On top of an aircraft's rotor frame stands a small fixed fin that helps to hold the heading. It is built from two opposite shells, and this is one of them: 100 a year.

Put the datum at the middle of the mounting block's foot, on the flat cover; x runs aft. The block is aluminium, 45 long, 28 wide and 65 high, and the fin has nothing else to hold on to. A low blister on the cover ends at x -117. Overhead there are 890 mm to the hangar door.

The fin should show at least 0.1 m² to the side. A gust of 35 m/s on the parked aircraft must not loosen or fold it. It stands in rain and sun.

The shell carries little and must be light, so it is pressed from 0.8 mm 5052-H32. It has no undercut, and its opposite can be pressed the same way.

Its flat inside lies 14.1 mm from the middle plane. That is half the block plus a 0.1 mm glue line, so the two shells bond to the block's sides and meet at their rims.

The fin is 495 mm high. At the foot its front edge is cut back to about x -85, some 30 mm behind the blister. From there the edge leans forward over the blister's end, and the least gap is about 20 mm. The fin widens to about 300 mm at 100 mm up, then narrows to 172 mm at the top. That gives about 0.12 m².

The gust puts about 110 N on it, 230 mm above the cover: 25 N m. Across the 28 mm block this is a pair of 0.9 kN forces. The gust also acts about 100 mm ahead of the block's middle, and twists the fin by 11 N m: a second pair, of 0.4 kN, square to the first. Together they put 1 kN on each side of the block, and over 45 x 65 mm of glue that is only 0.34 MPa.

The model, in FreeCAD:

```python
"""Upper fin half, lying on its rim: x runs aft, y up and z out to port.

The datum, the middle of the block's foot, is at x 557.5, y 2307.1, z 0.
"""

import math

import FreeCAD as App
import Part
from FreeCAD import Vector

BOND = 0.1  # glue line


def polar(radius, angle):
    return radius * math.cos(math.radians(angle)), radius * math.sin(math.radians(angle))


def shape_of(outline, z):
    """A closed wire at height z from its corners, (x, y, radius)."""
    points = [Vector(x, y, z) for x, y, _ in outline]
    arcs = []
    for k, point in enumerate(points):
        before = (point - points[k - 1]).normalize()
        way = (points[(k + 1) % len(points)] - point).normalize()
        radius = outline[k][2]
        half_turn = before.getAngle(way) / 2
        reach = radius * math.tan(half_turn)
        middle = point + (way - before).normalize() * (radius / math.cos(half_turn) - radius)
        arcs.append((point - before * reach, middle, point + way * reach))
    edges = []
    for arc, following in zip(arcs, arcs[1:] + arcs[:1]):
        edges.append(Part.Arc(*arc).toShape())
        edges.append(Part.LineSegment(arc[2], following[0]).toShape())
    return Part.Wire(edges)


FRAME_Z = 2180
ROOT_SECTION = (310, 250)
COVER_T = 2
HUB_TOP_Z = ROOT_SECTION[1] / 2 + BOND + COVER_T

FIN_SKIN = 0.8

MAST_Z = FRAME_Z + HUB_TOP_Z
MAST_BLOCK = (45, 28, 65)

# corners (x, y, radius, width of the rounding along the edge that follows), anticlockwise
RIM = [(274, 2802, 8, 35), (340, 2408, 60, 30), (600, 2210, 10, 20), (745, 2210, 10, 70), (446, 2802, 16, 14)]
HALF = MAST_BLOCK[1] / 2 + BOND  # half the thickness inside
KEEP = [(200, MAST_Z + BOND), (800, MAST_Z + BOND), (800, 2900), (200, 2900)]  # the outline that it is trimmed to


def pillow(inner):
    """The solid that a fin's half covers (inner), or that it fills out to."""
    wall = 0 if inner else FIN_SKIN
    lines = []
    for a, b in zip(RIM, RIM[1:] + RIM[:1]):
        point = Vector(a[0], a[1], 0)
        lines.append((point, (Vector(b[0], b[1], 0) - point).normalize(), a[3]))
    rings = []
    for angle in (-8, *range(6, 91, 7)):
        flat, rise = polar(1, angle)
        rounding = [wide * (1 - flat) * (1 if angle > 0 else -0.2) for _, _, wide in lines]
        insets = [FIN_SKIN - wall * flat + inset for inset in rounding]
        corners = []
        for k, (point, way, _) in enumerate(lines):
            before, old = lines[k - 1][1], insets[k - 1]
            p = point + Vector(-way.y, way.x, 0) * insets[k]
            q = point + Vector(-before.y, before.x, 0) * old
            corner = p + way * ((q - p).cross(before).z / way.cross(before).z)
            radius = max(RIM[k][2] - min(rounding[k - 1], rounding[k]) * 0.6, 4) + wall * flat
            corners.append((corner.x, corner.y, radius))
        rings.append(shape_of(corners, (HALF + wall) * rise))
    return Part.makeLoft(rings, True, True)


def fin_half():
    outline = [Vector(x, y, BOND / 2) for x, y in KEEP]
    keep = Part.Face(Part.makePolygon(outline + outline[:1])).extrude(Vector(0, 0, 100))
    return pillow(False).cut(pillow(True)).common(keep)


result = fin_half()
Part.show(result)
```
